A tray that carries a foam block slides in and out of a launcher on two parallel runners. Please design the runner: two per robot, one robot a year.

Datum: the front face of the first guide wall, distances forward positive.
- Guide walls of printed nylon occupy 0 to -15 and -93 to -108 mm. A third wall, -219 to -234 mm, need only let the runner through. Their windows will be cut to suit the runner, up to 20 wide and 30 mm high.
- Stroke 150 mm. With the tray out, the runner's front end is at +348 mm.
- The tray's 2 mm cover lies on top, with 3.3 mm holes at +328, +258 and +188 mm.

Half of a 1 kg block rests on each runner, at +238 mm. Both guide walls must stay engaged throughout. It runs dry or lightly greased at up to 400 mm/s.

The runner works as a cantilever, so I stand a 15 x 25 mm box tube on edge: 6063-T6 with a 1.5 mm wall, sawn and drilled. Its smooth drawn faces slide in the nylon without machining.

Half the block is 4.9 N at 238 mm, or 1.2 N m. The section modulus is about 710 mm³, so the stress is under 2 MPa and the bending is negligible. Play matters more: 0.8 mm in the windows over a 108 mm guide length lets the front sag by about 2.6 mm, which a foam block tolerates.

Length follows from engagement. With the tray out the rear end must still pass the second wall, so I make the tube 470 mm, which leaves 14 mm behind that wall. Three 3.3 mm holes in the top wall take blind rivets for the cover.

The model, in build123d:

```python
"""Tray tube, centred on the origin: x points rearward and z up.
With the tray out, the front face of the first guide wall lies at x = 113."""

import math
from build123d import *

Y = Vector(0, 1, 0)
Z = Vector(0, 0, 1)
SIDES = (1, -1)
DOWNWARD = (Align.CENTER, Align.CENTER, Align.MAX)


def tan(degrees):
    return math.tan(math.radians(degrees))


def at(point, z=Z, x=None):
    """A place at point whose z axis, and x axis if given, point those ways."""
    return Location(Plane(point, x_dir=x, z_dir=z))


TUBE, WALL = 25, 1.5  # the runner's height and wall
SLIM = 15  # narrow side of the light tubes
SHEET = 2  # thickness of the tray's cover
RIVET_HOLE = 3.3
ROLL = 9
LAUNCHER = Pos(-8, 0, 268) * Rot(0, -ROLL, 0)
TRAY_X = 65
TRAY_FROM = -385
TRAY_TO = 85
TRAY_TUBES = [LAUNCHER * at((s * TRAY_X, (TRAY_FROM + TRAY_TO) / 2, 0), Z, Y) for s in SIDES]
TRAY_TOP_RIVETS = [LAUNCHER * at((s * TRAY_X, y, TUBE / 2 + SHEET)) for s in SIDES for y in (-365, -295, -225)]


def drill(seat, pattern, d, depth, start=0):
    """Holes under the fasteners of pattern, from start to depth below their heads, in the piece that sits at seat."""
    with Locations(*[seat.inverse() * place * Pos(0, 0, -start) for place in pattern]):
        Cylinder(d / 2, depth - start, align=DOWNWARD, mode=Mode.SUBTRACT)


def rivet_holes(seat, pattern, depth=2 * SHEET + WALL + 1):
    drill(seat, pattern, RIVET_HOLE, depth)


def tube(length, w=TUBE, h=TUBE, wall=WALL, mitres=(0, 0)):
    """Box tube along x about the origin; the mitres make it shorter on its +y side."""
    with BuildSketch() as plan:
        Polygon(*[(end * (length / 2 - side * w / 2 * tan(mitres[end > 0])), side * w / 2) for end, side in ((-1, -1), (1, -1), (1, 1), (-1, 1))], align=None)
    extrude(plan.sketch, h / 2, both=True)
    Box(2 * length, w - 2 * wall, h - 2 * wall, mode=Mode.SUBTRACT)


with BuildPart() as rail:
    tube(TRAY_TO - TRAY_FROM, SLIM, TUBE)
    rivet_holes(TRAY_TUBES[0], TRAY_TOP_RIVETS)

result = rail.part
```
